- Visible face of a bedside pump unit, and the surface of its three touch keys.
- Case: a recess 1.5 mm deep, 115.5 x 101.5 mm at its floor, with corners of about 34 mm radius. The panel should end flush with the rim.
- Beneath: a flat deck to which it is glued. A dimple in it, 6 mm across and 0.8 mm deep at (0, -14.5), has room for the stub of a gate.
- Datum: centre of the recess, user at -y.
- Keys: metal springs, 10 mm across, press on the underside at (±20, -19.5) and (0, -29) and sense a finger through it.
- Light bars stand 1.5 mm above the deck and must show flush: seven segments, 15.1 x 2.3 mm, on the sides of two stacked 17 mm squares around (0, 13.5); three dots of 2.9 mm at x = -24 and y = 1, 13.5 and 26; one bar of 4.4 x 2.3 mm at (14.5, 22).
- Patients may see poorly, and wipe the face often.
- Volume: 30,000 a year.

The keys must work through the panel, so it has to insulate and stay thin. Black acrylic, 1.5 mm thick, does both, fills the recess and has a hard, glossy face that wipes clean with soapy water. Alcohol crazes acrylic, so the instructions must rule out alcohol wipes.

I mould it, since the outline, 11 windows and the grooves of the key marks then come from one shot, and only their paint is left to add. Cutting would leave the grooves for another step. The gate sits underneath at (0, -14.5), where the deck's dimple takes its stub. Straight walls would scrape along the mould as the panel leaves it, so the edge and the windows have 1° of draft. Both narrow toward the face: the edge forms in the face's half of the mould, and the windows form round cores that stand in the other half. The draft is cut from the panel's side, so no clearance is lost; it takes 0.03 mm a side. The outline is 115.3 x 101.3 mm at the underside, which leaves 0.1 mm a side at the recess's floor.

The light bars pass through windows with 0.1 mm of clearance a side at the face. That keeps the digit sharp and leaves webs of about 1.2 mm between its segments, and 1.1 mm at the underside.

Each key is marked by a ring groove, 13 mm across and 0.3 mm deep, which a finger finds without looking. The panel stays closed there, so no dirt or liquid gets in at the keys. But three rings alike, black on black, would show where a key is, not which one. So each key has its own sign inside its ring, 8 mm high and 0.3 mm deep: three dots on the left for the mode, a bar in an open ring in the middle for power, and a plus on the right for the level. The brief leaves open which key does what, so I ask the designer of the keys' electronics to assign them in this way.

Signs and rings are painted white. The paint lies below the face, out of the way of most wiping, in a coat thin enough to leave the grooves open to the finger. It has to be a paint made for acrylic, since strong solvents craze the panel, and free of metal, which could disturb the keys.

The model, in CadQuery:

```python
"""Top panel. z = 0 is the underside of the case, 43.5 mm below the recess's floor; x and y are as in the brief."""

import math

import cadquery as cq

CASE = (118, 104)
CASE_R = 35
CASE_HEIGHT = 45
CASE_LEAN = 7
CASE_RIM = 1
PANEL = 1.5
DECK_TOP = CASE_HEIGHT - PANEL
DRAFT = 1
KEYS, KEY_D = [(-20, -19.5), (0, -29), (20, -19.5)], 13
SIGN, STROKE = 8, 1.2  # the keys' signs: their height, and the width of their lines
DIGIT_Y, DIGIT_STEP, SEGMENT = 13.5, 17, (15.2, 2.4)
SEGMENTS = [(0, DIGIT_Y + k * DIGIT_STEP, 0) for k in (1, 0, -1)] + [(i * DIGIT_STEP / 2, DIGIT_Y + k * DIGIT_STEP / 2, 90) for k in (1, -1) for i in (-1, 1)]
MODE_LAMPS, RUN_LAMP = [(-24, DIGIT_Y + k * 12.5) for k in (1, 0, -1)], (14.5, DIGIT_Y + DIGIT_STEP / 2)


def case_outline(inset, z):
    inset += CASE_LEAN * (1 - z / CASE_HEIGHT)
    return cq.Sketch().rect(CASE[0] - 2 * inset, CASE[1] - 2 * inset).vertices().fillet(CASE_R - inset).reset()


def segment_places():
    return [cq.Location(cq.Vector(x, y, 0), cq.Vector(0, 0, 1), a) for x, y, a in SEGMENTS]


def lamp_windows(gap):
    """The digit's seven segments, three mode lamps and the running lamp."""
    length, half = SEGMENT[0] / 2 + gap * 1.4, SEGMENT[1] / 2 + gap
    return (
        cq.Sketch()
        .push(segment_places())
        .polygon([(-length, 0), (half - length, -half), (length - half, -half), (length, 0), (length - half, half), (half - length, half), (-length, 0)])
        .push(MODE_LAMPS)
        .circle(1.5 + gap)
        .push([RUN_LAMP])
        .rect(4.5 + 2 * gap, 2 * half)
        .reset()
    )


# edge and windows narrow toward the face
underside = cq.Workplane("XY", origin=(0, 0, DECK_TOP))
plate = underside.placeSketch(case_outline(CASE_RIM + 0.1, DECK_TOP)).extrude(PANEL, taper=DRAFT)
windows = (
    cq.Workplane("XY", origin=(0, 0, DECK_TOP))
    .placeSketch(lamp_windows(0.05 + PANEL * math.tan(math.radians(DRAFT))))
    .extrude(PANEL, taper=DRAFT)
)

# a ring that the finger finds marks each touch key, and a sign tells which it is; both are painted white
(mode_x, mode_y), (power_x, power_y), level = KEYS
signs = (
    cq.Sketch()
    # power: a bar in an open ring
    .push([KEYS[1]])
    .circle(SIGN / 2)
    .circle(SIGN / 2 - STROKE, mode="s")
    .push([(power_x, power_y + (SIGN / 2 + 0.5) / 2)])
    .rect(3 * STROKE, SIGN / 2 + 0.5, mode="s")
    .push([(power_x, power_y + SIGN / 4)])
    .rect(STROKE, SIGN / 2)
    # mode: three dots
    .push([(mode_x, mode_y + k * SIGN * 3 / 8) for k in (1, 0, -1)])
    .circle(SIGN / 8)
    # level: a plus
    .push([level])
    .rect(SIGN, STROKE)
    .rect(STROKE, SIGN)
    .reset()
    .clean()
)
face = cq.Workplane("XY", origin=(0, 0, CASE_HEIGHT))
rings = face.pushPoints(KEYS).circle(KEY_D / 2).circle(KEY_D / 2 - 0.7).extrude(-0.3)
engraving = cq.Workplane("XY", origin=(0, 0, CASE_HEIGHT)).placeSketch(signs).extrude(-0.3)

result = plate.cut(windows).cut(rings).cut(engraving)
```
